A plastic cable trough lies on a 1 mm steel plate, and eight of these fasteners hold it there for life. The plastic grows more than the steel with heat, so its floor must stay free to slide by up to 0.7 mm.

Heights are from the plate's front face.

- Floor: 2.5 mm thick, with 6 mm round holes at four places and 8 × 6 mm slots at the other four.
- Plate: 3.3 mm hole, with a 90° countersink opening to 4.5 mm at the back. The plate is already powder coated.
- Nothing may stand out behind the plate, which lies flat on a cabinet upright.
- The trough's side wall leaves a radius of 6 mm free round the axis.
- Cables lie against the front end and must not be cut.
- One fastener may take 50 N sideways or 40 N of pull.
- Indoors, -5 to 50 °C.

Quantity: 32,000 a year.

An ordinary rivet would clamp the floor and stop it sliding, so this one has a shoulder that seats on the plate. The shoulder is 2.6 mm high, 0.1 more than the floor, and 5 mm across. That leaves 0.5 mm each way in the round holes and 1.5 along the slots.

The head is 10 mm across. It covers the 6 mm width of hole and slot by 2 mm on each side and stays inside the 6 mm radius. Its low dome, 1.5 mm high with a 0.4 rim, gives cables no sharp crown to rub on.

A tail made in its set shape, 4.5 mm across at its end, is 1.2 mm too wide to enter the 3.3 mm hole. So the rivet is made with a straight tail, 3 mm across and 1.5 mm long: that is 10.6 mm³ of steel, as much as the hole and countersink hold. The tail is upset after fitting. It fills the 3.3 mm hole and the countersink and ends flush with the plate's back. At 50 N its shear stress is 50 / 8.6 mm² = 6 MPa.

C10C steel is soft enough to head cold and to upset again at assembly. At 32,000 a year, two-blow heading suits the shape, and black zinc plate protects it indoors.

CAD program (OpenSCAD, mm):

```openscad
// Rivet, drawn as made, with a straight tail. The tail is upset after fitting.

$fn = 96;

WALL = 2.5;
RIVET_HEAD_D = 10;
RIVET_HEAD_H = 1.5;
RIVET_RIM = 0.4;
SHOULDER_D = 5;
SHOULDER_H = WALL + 0.1;
TAIL_D = 3;  // once upset, it fills the plate's 3.3 hole and the countersink behind
TAIL_L = 1.5;
TAIL = [[TAIL_D / 2, 0], [TAIL_D / 2, -TAIL_L], [0, -TAIL_L]];

top = SHOULDER_H + RIVET_HEAD_H;
dome_h = RIVET_HEAD_H - RIVET_RIM;
dome_r = (pow(RIVET_HEAD_D / 2, 2) + pow(dome_h, 2)) / (2 * dome_h);
dome_angle = asin(RIVET_HEAD_D / 2 / dome_r);
dome_steps = 24;

module rivet() {
    dome = [
        for (i = [0 : dome_steps])
            let (a = dome_angle * i / dome_steps)
            [dome_r * sin(a), top - dome_r + dome_r * cos(a)]
    ];

    rotate_extrude()
        polygon(concat(
            dome,
            [
                [RIVET_HEAD_D / 2, SHOULDER_H],
                [SHOULDER_D / 2, SHOULDER_H],
                [SHOULDER_D / 2, 0]
            ],
            TAIL
        ));
}

rivet();
```
